The rear end of a telescopic boom is an open square tube, with smaller tubes sliding inside it. It needs a cover that keeps hands and rubble out.

- Tube: 120 mm square outside, 6 mm wall.
- A 10 mm plate is welded to each side of the tube. Its top edge is 17 mm above the underside and runs to 2 mm from the tube's end.
- When drawn in, the sliding tubes stop 10 mm inside the tube's end. Their wear pads run along the inside of the walls, right past the cover's screws.
- Tapped M6 holes wait in both side walls, 18 mm from the end, 40 and 95 mm above the underside. No screw may come through the wall. The shortest stock screw is 8 mm.
- Water that gets into the boom must run out here when the nose is raised.
- Only knocks load it. 120 a year, painted.

A U of bent sheet closes the end and grips the tube's sides, so nothing has to be welded to the tube. It is laser-cut from S235 with two bends. The legs lie along the sides, and the end wall stands 3 mm clear of the tube.

The screws set the thickness. An 8 mm screw through 3 mm sheet goes 5 mm into the 6 mm wall and stops 1 mm short of the pads' path. With 2 mm sheet it would end level with the inside and leave no margin.

The end wall is 108 mm high and starts 10 mm above the tube's underside. That leaves a 4 mm gap over the tube's floor, where water runs out. Measured aslant from the floor's edge the gap is 5 mm, still too narrow for a finger. At the top it reaches past the inside of the upper wall. The screw holes are 6.6 mm, for easy fitting after painting.

The lowest 17 mm of the end wall are a tongue, 108 mm wide like the inside of the tube. If the wall ended 9 mm higher, a finger would fit through the 13 mm gap, and the sliding tubes come to 16 mm from the cap's outer face. The tongue's sides stay 3 mm clear of the bends.

The legs start higher than the tongue, 27 mm above the underside. If they started at 19 mm, they would pass only 2 mm above the plates on the tube's sides, and a 5 mm weld along a plate's top edge would foul them by 3 mm. Now they clear such a weld by 5 mm.

The part in FreeCAD (millimetres):

```python
"""Tail cap. The tube lies along x and ends at x = 170; its underside is at z = 45 and its middle at y = 0."""

import FreeCAD as App
import Part
from FreeCAD import Vector

BOOM_Z = 105
TUBES = [(120, -760, 170), (100, -820, 160), (80, -990, 150)]  # size, front, rear
TAIL_SCREWS, TAIL_CAP_T = [(152, 85), (152, 140)], 3  # screws in the outer tube end 1 short of its inside
LEGS_Z, TONGUE = 72, (108, 17)  # the legs clear the welds on the side plates; the tongue ends 4 above the tube's floor


def rounded_block(front, rear, half_width, bottom, top, radius):
    """Block with its two upright rear edges rounded."""
    block = Part.makeBox(rear - front, 2 * half_width, top - bottom, Vector(front, -half_width, bottom))
    edges = [e for e in block.Edges
             if e.CenterOfMass.x > rear - 0.01 and abs(e.CenterOfMass.y) > half_width - 0.01]
    return block.makeFillet(radius, edges)


x, y = TUBES[0][2] + 2 * TAIL_CAP_T, TUBES[0][0] / 2 + TAIL_CAP_T
top = BOOM_Z + y - 5
outside = rounded_block(x - 38, x, y, LEGS_Z, top, 2 * TAIL_CAP_T)
inside = rounded_block(x - 39, x - TAIL_CAP_T, y - TAIL_CAP_T, LEGS_Z - 1, top + 1, TAIL_CAP_T)
cap = outside.cut(inside)

# the tongue keeps fingers out
tongue = Part.makeBox(TAIL_CAP_T, TONGUE[0], TONGUE[1],
                      Vector(x - TAIL_CAP_T, -TONGUE[0] / 2, LEGS_Z - TONGUE[1]))
cap = cap.fuse(tongue).removeSplitter()

holes = [Part.makeCylinder(3.3, 2 * y + 2, Vector(u, -y - 1, z), Vector(0, 1, 0)) for u, z in TAIL_SCREWS]
cap = cap.cut(holes)

result = cap
Part.show(result)
```
